One piece, made once a year, must close the foot of a maize hopper, feed a pocketed disc below it and hold the disc's servo.

Heights are from the disc's top face, positions from the hopper's axis:
- Hopper pipe: 84 mm bore, 90 mm outside, lower edge at 7.3 mm. Two M4 bolts pass outward through its sides at 41.3 mm.
- Disc: six 13 mm pockets on a 27 mm radius, emptied at the front. Seed must enter only at the rear.
- Two strip brushes, 26 × 4 × 22 mm, stand on the disc between inlet and outlet.
- A 6 mm wide leaf spring over the outlet is screwed on at 19.3 mm.
- Servo: 40.5 × 20 × 37 mm, shaft downward, 58.2 mm ahead, 6.1 mm left. Its lead passes the open gears.
- The floor below is held by three M4 thumb screws: one central, two at 51 mm radius behind.
- Proud grains must not jam. Dust and dew.

Inlet, hood, servo cradle and bolt seats all have to sit in one small body, with hollows that no straight tool could reach. For a single piece, nylon powder printing in PA12 makes them together and needs no supports.

A 7 mm baffle closes the pipe, and an 83 mm spigot rises 54 mm into its bore. The rear half is open over the full width of the pocket track. A hood sloping at 40°, steeper than maize lies at rest, covers the front, so seed cannot run straight to the outlet.

Under the hood a ring-shaped tunnel runs right round, 16 mm high. A grain that stands proud bends the brush and rides on; the tunnel has no end to wedge it.

Hexagon pockets keep the bolt heads from turning. Brass inserts take the thumb screws, which are undone often. A slit tube beside the gears takes the servo's wires one at a time.

The model, in build123d:

```python
"""Meter head. The hood and funnel inside the hopper, and the servo's cradle in front of it.

z = 0 is the baffle's underside, 0.3 above the disc's top face and HEAD_Z above the ground.
The front is -y; left, as seen from the front, is -x.
"""

import math
from build123d import *

M4 = 4.5
HOPPER_Z = 176
HOPPER_D = 90
HOPPER_WALL = 3
STAY_SCREW_Z = (210, 266)
MODULE = 1.5
DISC_TEETH = 56
PINION_TEETH = 22
MESH_TURN = 6
DISC_T = 6
POCKET_R = 27
PIVOT_D = 12
PLAY = 0.3
PINION_T = 8
HORN_SUNK = 1.5
PINION_ROOM = (19.5, 3.5)
BAFFLE_T, FUNNEL_H, FLOOR_T, PIPE_PLAY = 7, 54, 6, 0.5
TUNNEL_R, TUNNEL_H, HOOD_Z, HOOD_SLOPE = (13, 37.5), 16, 24, 40
KNOCKER_T = 0.5
KNOCKER_W = 6
KNOCKER_R = 2
KNOCKER_Z = 19
KNOCKER_DIP = 2
KNOCKER_PAD = 10
KNOCKER_SLOPE, KNOCKER_SKEW = 40, 28
METER_SCREW_R, METER_SCREW_ANGLES, METER_BOSS_D, INSERT, BOLT_SEAT_X = 51, (55, 125), 10, (5, 8), 38.5
BRUSH = (26, 4, 22)
SERVO = (40.5, 20, 37)
SERVO_OFFSET = -10
SERVO_HOLES = (48, 10)
SERVO_EAR_Z = 7.5
SERVO_NOSE = 1.5
SERVO_GROMMET, SERVO_LEAD_Z = (3.5, 7, 4), 33  # on the end wall
GUIDE_D, GUIDE_BORE, GUIDE_SLIT, GUIDE_R, GUIDE_ANGLE = 9, 5, 1, 50, -65  # takes the servo's lead past the gears
HORN_H = 5.5
CRADLE_W, CRADLE_TOP, CRADLE_BACK, CRADLE_R = 56, 224, 8, 1.5
HEAD_Z = HOPPER_Z - BAFFLE_T
DISC_Z = HEAD_Z - PLAY - DISC_T
FLOOR_Z = DISC_Z - PLAY - FLOOR_T
PINION_Z = DISC_Z + (DISC_T - PINION_T) / 2
MESH = MODULE * (DISC_TEETH + PINION_TEETH) / 2
SERVO_AT = (-MESH * math.sin(math.radians(MESH_TURN)), -MESH * math.cos(math.radians(MESH_TURN)))
HORN_Z = PINION_T - HORN_SUNK
SERVO_Z = PINION_Z + HORN_Z + HORN_H + 0.5 + SERVO_NOSE
CHEEK_Z = SERVO_Z + SERVO_EAR_Z + 2.5
HEX = {4: (7, 2.8, 3.2, 1.8), 5: (8, 3.5, 4.7, 1.5), 6: (10, 4, 5.2, 1.8), 8: (13, 5.3, 6.8, 2.4), 10: (16, 6.4, 8.4, 3), 12: (18, 7.5, 10.8, 3.6)}
UP = (Align.CENTER, Align.CENTER, Align.MIN)
DOWN = (Align.CENTER, Align.CENTER, Align.MAX)
SIDES = (-1, 1)


def polar(r, angle):
    return r * math.cos(math.radians(angle)), r * math.sin(math.radians(angle))


def grid(width, length):
    return [(i * width / 2, j * length / 2) for j in SIDES for i in SIDES]


def outline(points, plane=Plane.XY):
    """A closed sketch through corners (u, v) or (u, v, radius)."""
    with BuildSketch(plane) as sketch:
        with BuildLine():
            Polyline(*[p[:2] for p in points], close=True)
        make_face()
        for u, v, r in (p for p in points if len(p) == 3):
            fillet(sketch.vertices().sort_by_distance((u, v, 0))[0], r)
    return sketch.sketch


def half_section(points):
    """The sketch of a round piece, from corners (radius, z)."""
    return outline(points, Plane.XZ)


BRUSH_AT = [(s * sum(TUNNEL_R) / 2, BRUSH[1] / 2) for s in SIDES]
KNOCKER_PLACE = Location((0, -POCKET_R, KNOCKER_Z), -KNOCKER_SKEW)
KNOCKER_DROP = KNOCKER_Z + PLAY + KNOCKER_DIP - KNOCKER_T + (KNOCKER_R + KNOCKER_T / 2) * (1 / math.cos(math.radians(KNOCKER_SLOPE)) - 1)
KNOCKER_RUN = KNOCKER_DROP / math.tan(math.radians(KNOCKER_SLOPE))
KNOCKER_SCREW = -KNOCKER_RUN - KNOCKER_PAD + KNOCKER_W / 2
METER_SCREWS = [(0, 0), *[polar(METER_SCREW_R, a) for a in METER_SCREW_ANGLES]]
INSERT_AT = [(0, 0, 2), *[(*p, 0) for p in METER_SCREWS[1:]]]
SERVO_MIDDLE = (SERVO_AT[0] + SERVO_OFFSET, SERVO_AT[1])
SERVO_SCREWS = [(SERVO_MIDDLE[0] + x, SERVO_MIDDLE[1] + y) for x, y in grid(*SERVO_HOLES)]


def meter_outline():
    with BuildSketch() as sketch:
        Circle(HOPPER_D / 2 - 0.5)
        with PolarLocations(METER_SCREW_R - METER_BOSS_D / 2, 2, METER_SCREW_ANGLES[0], METER_SCREW_ANGLES[1] - METER_SCREW_ANGLES[0], endpoint=True):
            SlotCenterToCenter(METER_BOSS_D, METER_BOSS_D)
    return sketch.sketch


spigot, rim = HOPPER_D / 2 - HOPPER_WALL - PIPE_PLAY, BAFFLE_T + FUNNEL_H
back, top, (near, far) = SERVO_MIDDLE[1] + SERVO[1] / 2 + 0.2, CRADLE_TOP - HEAD_Z, TUNNEL_R
# the inlet is open over the whole width of the pockets' track, from one brush round to the other
with BuildPart() as inlet:
    revolve(half_section([(near, 0), (far, 0), (far, rim - 10), (spigot - 1.8, rim), (0, rim), (0, TUNNEL_H + near), (near, TUNNEL_H)]))
    hood = BRUSH[1] - (rim - HOOD_Z) / math.tan(math.radians(HOOD_SLOPE))
    extrude(outline([(BRUSH[1], 0), (spigot, 0), (spigot, rim), (hood, rim), (BRUSH[1], HOOD_Z)], Plane.YZ), amount=spigot, both=True, mode=Mode.INTERSECT)
with BuildPart() as head:
    with BuildSketch(Plane.XY.offset(CHEEK_Z - HEAD_Z)):
        with Locations((SERVO_MIDDLE[0], SERVO_MIDDLE[1] + CRADLE_BACK / 2)):
            RectangleRounded(CRADLE_W, SERVO[1] + CRADLE_BACK, CRADLE_R)
    extrude(amount=CRADLE_TOP - CHEEK_Z)
    with Locations((*SERVO_MIDDLE, 0)):
        Box(SERVO[0] + 0.5, SERVO[1] + 0.4, top, align=UP, mode=Mode.SUBTRACT)
    with Locations((SERVO_MIDDLE[0], SERVO_MIDDLE[1] + SERVO_GROMMET[1] / 2 + 1, SERVO_Z + SERVO_LEAD_Z - HEAD_Z)):  # way for the servo's lead
        Box(CRADLE_W, SERVO[1], SERVO_GROMMET[2] + 3, align=(Align.MIN, Align.MAX, Align.CENTER), mode=Mode.SUBTRACT)
    with Locations((SERVO_MIDDLE[0], back)):
        Box(SERVO[0], CRADLE_BACK - 0.5, top - 4, align=(Align.CENTER, Align.MIN, Align.MIN))
        Box(SERVO[0], 28, BAFFLE_T, align=(Align.CENTER, Align.MIN, Align.MIN))
    with Locations(*METER_SCREWS[1:]):
        Cylinder(METER_BOSS_D / 2, INSERT[1] + 4, align=UP)
    with Locations((0, 0, BAFFLE_T)):
        Cylinder(HOPPER_D / 2 + 0.2, top, align=UP, mode=Mode.SUBTRACT)
    extrude(meter_outline(), amount=BAFFLE_T)
    with PolarLocations(GUIDE_R, 1, GUIDE_ANGLE):  # the lead's cores are pressed into the guide through its slit, one at a time
        Box(GUIDE_D, GUIDE_D, BAFFLE_T, align=(Align.MAX, Align.CENTER, Align.MIN))
        with Locations((0, 0, BAFFLE_T)):
            Cylinder(GUIDE_D / 2, HOPPER_Z - FLOOR_Z, align=DOWN)
            Cylinder(GUIDE_BORE / 2, HOPPER_Z - FLOOR_Z, align=DOWN, mode=Mode.SUBTRACT)
            Box(GUIDE_D, GUIDE_SLIT, HOPPER_Z - FLOOR_Z, align=(Align.MIN, Align.CENTER, Align.MAX), mode=Mode.SUBTRACT)
    revolve(half_section([(0, BAFFLE_T), (spigot, BAFFLE_T), (spigot, rim - 1), (spigot - 0.6, rim), (0, rim)]))
    add(inlet.part, mode=Mode.SUBTRACT)
    # a grain that stands proud bends the brush and rides through this tunnel, which has no end to wedge it
    revolve(half_section([(near, 0), (far, 0), (far, TUNNEL_H, 2), (near, TUNNEL_H, 2)]), mode=Mode.SUBTRACT)
    with Locations(*[(x, y - 0.2) for x, y in BRUSH_AT]):
        Box(BRUSH[0] + 0.4, BRUSH[1] + 0.4, BRUSH[2] - PLAY, align=UP, mode=Mode.SUBTRACT)
    with Locations(KNOCKER_PLACE):
        with Locations((-KNOCKER_RUN - KNOCKER_PAD - 0.3, 0)):
            Box(KNOCKER_RUN + KNOCKER_PAD, KNOCKER_W + 0.6, KNOCKER_Z, align=(Align.MIN, Align.CENTER, Align.MAX), mode=Mode.SUBTRACT)
        with Locations((KNOCKER_SCREW, 0)):
            Cylinder(0.85, 7, align=UP, mode=Mode.SUBTRACT)
    with Locations(SERVO_AT):
        Cylinder(*PINION_ROOM, align=UP, mode=Mode.SUBTRACT)
    Cylinder(PIVOT_D / 2 + 0.2, 2, align=UP, mode=Mode.SUBTRACT)
    with Locations(*INSERT_AT):
        Cylinder(INSERT[0] / 2, INSERT[1] + 1, align=UP, mode=Mode.SUBTRACT)
    with Locations(*[(*p, CHEEK_Z - HEAD_Z) for p in SERVO_SCREWS]):
        Cylinder(1.15, 9, align=UP, mode=Mode.SUBTRACT)
    for s in SIDES:  # the heads of the two bolts are captive
        with BuildSketch(seat := Plane(origin=(s * BOLT_SEAT_X, 0, STAY_SCREW_Z[0] - HEAD_Z), x_dir=(0, 1, 0), z_dir=(-s, 0, 0))):
            RegularPolygon(HEX[4][0] / 2 + 0.2, 6, major_radius=False)
        extrude(amount=4, mode=Mode.SUBTRACT)
        with Locations(seat):
            Hole(M4 / 2, HOPPER_WALL + 2)

result = head.part
```
